- Keeps a taped ring coil of about 470 g from shifting along its axis or humming at 50 Hz inside a two-part case.
- Three sit on each side of the coil, at 120 degree spacing, centred 43.75 mm from the axis.
- Space between the case's flat floor and the coil's face: 2.0 mm, varying with how the turns lie.
- It must stay on the case floor by itself while the coil is lowered in.
- Room at each place: 11 mm across the ring, 28 mm along it.
- The case may lie on either face, so three pads may carry the whole coil.
- −5 to +50 °C round the case. The coil's 4.5 W makes the pad's coil side hotter: at about 10 W/m²K, 4.5 / (10 × 0.026 m² of coil) + 4.5 / (10 × 0.04 m² of case) = 29 K, so near 80 °C, with the busbar's heat on top.
- 120,000 a year.

The turns never lie perfectly flat, so the pad has to take up an uneven gap and keep pressing. Self-adhesive foam does that, and its own glue holds it during assembly. Foam and glue must be rated for at least 100 °C in steady use, as silicone foam tapes are; common PE foam would go flat against the warm coil and stop pressing.

I use 3 mm foam in the 2.0 mm space, a squeeze of one third. That leaves some travel both for a proud turn and for a low one.

Each pad is 25 × 10 mm. Three give 750 mm², so a 470 g coil lying on them, with its rounded edges, presses with little more than 4.6 / 750 = 0.006 MPa.

A plain rectangle can be cut from 10 or 25 mm wide tape with no scrap, and at 120,000 a year a curved pad that followed the ring would only waste foam.

The part in CadQuery (millimetres):

```python
"""Coil pad."""

import cadquery as cq

pad_l = 25
pad_w = 10
pad_t = 3

result = cq.Workplane("XY").box(pad_w, pad_l, pad_t, centered=(True, True, False))
```
